This pin joins a push rod to a forked lever in the robot's elbow linkage. There are two joints per robot, so 1,000 pins a year.

Measure from the middle of the joint. The rod's eye holds two 30202 taper bearings, 15 mm bore, with their cones between 4 and 15 on each side and a ground spacer between them. Outside each cone lie a thin sealing disc and a shim, up to 15.8. From there to 27 each end of the pin sits in a 15 mm bore in a cap, which is tight in the lever's lug. The cap has a 6.6 mm hole through its outer end, and has to be pulled inward to clamp the whole stack.

The rod pushes and pulls with up to 14.5 kN at the drive's peak, and swings through about 120°.

With half the load, 7.25 kN, at the middle of each cone and the reaction at the middle of each cap, the lever is 11.4 mm. That bends the pin with 83 N m, or at most 250 MPa on 15 mm. I turn it from C45, then harden and grind it.

It is one plain cylinder, 15.01 mm across, with no shoulder. The cones are a light press on it, and the spacer sets their distance, so a shoulder would only fight the spacer. It can also be pressed in from either side.

The length is 52 mm, which stops 1 mm short of each cap's floor. The caps therefore pull up on the bearing stack and never on the pin's end. An M6 thread 14 mm deep in each end takes the cap's screw; 6 mm in the middle of 15 costs under 3% of the bending strength. Small chamfers lead the bearings on.

CAD program (CadQuery, mm):

```python
"""Rod pin."""

import math
import cadquery as cq

LEAD = 0.5
THREAD_PITCH = {3: 0.5, 4: 0.7, 5: 0.8, 6: 1, 8: 1.25, 10: 1.5}
PIN_X = 26
B_30202 = (15, 35, 11.75, 11, 10)
DRILL_POINT = math.tan(math.radians(20))  # a drill of 140 degrees


def tapped(m, depth):
    """A blind tapped hole with its mouth at the origin, going down along -z."""
    r = m / 2
    core, deep = r - THREAD_PITCH[m] / 2, depth + 2 * THREAD_PITCH[m]
    return (
        cq.Workplane("XZ")
        .polyline([
            (0, 0),
            (r, 0),
            (r, -depth),
            (core, -depth),
            (core, -deep),
            (0, -deep - core * DRILL_POINT),
        ])
        .close()
        .revolve(360, (0, 0, 0), (0, 1, 0))
    )


def interference(d):
    return round(0.005 + d / 3300, 3)


def shaft_for(bearing):
    """A journal within k6."""
    return round(bearing[0] + interference(bearing[0]), 3)


hole = tapped(6, 14).translate((0, 0, PIN_X))

result = (
    cq.Workplane("XY")
    .circle(shaft_for(B_30202) / 2)
    .extrude(PIN_X, both=True)
    .edges("%CIRCLE and (>Z or <Z)")
    .chamfer(LEAD)
    .cut(hole)
    .cut(hole.mirror("XY"))
)
```
